- Presses the upper jaw of a pipe vise down, and lifts it again. Datum: the screw's lower end face, on its axis.
- Runs in an iron crown tapped 3/4-10, about 38 mm long, and is fitted from above through that thread. The crown begins 86 mm above the datum when fully lowered and 15.5 mm when fully raised. Beside the thread its top stands up to 1.5 mm higher.
- The end face turns on the jaw's back. A slide surrounds it, with a chamber 6 mm high and, above that, a 12.7 mm bore up to 15.5 mm. The screw must lift the slide too.
- Handle: an 11 mm bar that slides through the screw, with 20 mm balls that must pass over the crown.
- Loads: 27 N m of torque; 8 kN thrust, 14 kN if greased. It must not unwind by itself.
- Oil, swarf; 5,000 a year.

The lower end must pass through the crown's thread and still lift the slide. So it ends in a 15.5 mm button, 5.5 mm high, under a 12 mm neck. The button has 0.5 mm of play in its chamber and cannot pass the slide's 12.7 mm bore. At 14 kN the neck carries 14,000 / 113 = 124 MPa.

The thread runs from about 16 to 123 mm, so all but the crown's top 2 mm is still on it when the screw is fully lowered. Its lead angle is 2.7 degrees, well under the friction angle, so the setting holds. A relief at the upper end lets the threading tool run out.

The handle's hole is 11.3 mm, centred at 136 mm. Fully lowered, that puts the balls' undersides at 126 mm, only about 1.4 mm above the crown where they pass closest to the screw. Beside the hole 3.9 mm of steel remains.

C45 bright bar of 3/4 inch needs only a skim before threading. Zinc plating guards against rust.

The model, in CadQuery:

```python
"""Feed screw."""

from math import radians, tan
import cadquery as cq

EDGE = 0.8  # chamfer on the button's end
SCREW_D, PITCH, ROOT_D, ROOT_FLAT = 19.05, 2.54, 15.95, 0.5
BUTTON_D, BUTTON_H = 15.5, 5.5  # small enough to pass through the crown's thread
NECK_D, THREAD_FROM, THREAD_TO, RELIEF_D, HEAD_FROM, SCREW_L, TOP_FLAT_D = 12, 16.2, 123, 15.5, 129, 147, 6
CROSS_Z, CROSS_D = 136, 11.3


def rims(*heights):
    """A filter for the round edges at the given heights."""
    return lambda e: e.geomType() == "CIRCLE" and any(abs(e.Center().z - z) < 0.01 for z in heights)


# Button, neck, thread, run-out and head, as (radius, length).
r, run_out = SCREW_D / 2, (SCREW_D - RELIEF_D) / 2
screw = (
    cq.Workplane("XZ")
    .polyline([
        (0, 0), (BUTTON_D / 2 - EDGE, 0), (BUTTON_D / 2, EDGE), (BUTTON_D / 2, BUTTON_H), (NECK_D / 2, BUTTON_H),
        (NECK_D / 2, THREAD_FROM), (r, THREAD_FROM + r - NECK_D / 2), (r, THREAD_TO - run_out), (RELIEF_D / 2, THREAD_TO),
        (RELIEF_D / 2, HEAD_FROM - run_out), (r, HEAD_FROM), (r, SCREW_L - 1.5), (TOP_FLAT_D / 2, SCREW_L), (0, SCREW_L)])
    .close()
    .revolve(360, (0, 0, 0), (0, 1, 0))
)
screw = screw.edges().filter(rims(THREAD_TO, HEAD_FROM - run_out)).fillet(1)
screw = screw.edges().filter(rims(SCREW_L - 1.5)).fillet(3)

flank = (SCREW_D + 0.4 - ROOT_D) / 2 * tan(radians(30))
groove = (
    cq.Workplane("XZ")
    .polyline([
        (ROOT_D / 2, -ROOT_FLAT / 2), (SCREW_D / 2 + 0.2, -ROOT_FLAT / 2 - flank),
        (SCREW_D / 2 + 0.2, ROOT_FLAT / 2 + flank), (ROOT_D / 2, ROOT_FLAT / 2)])
    .close()
    .sweep(cq.Wire.makeHelix(PITCH, PITCH, ROOT_D / 2), isFrenet=True)
    .val()
)
grooves = [
    groove.moved(cq.Location(cq.Vector(0, 0, THREAD_FROM + k * PITCH)))
    for k in range(int((THREAD_TO - THREAD_FROM) / PITCH) + 1)
]
screw = cq.Workplane(obj=screw.val().cut(*grooves))

cross_hole = cq.Workplane("XZ", origin=(0, 0, CROSS_Z)).circle(CROSS_D / 2).extrude(SCREW_D, both=True)
result = screw.cut(cross_hole)
```
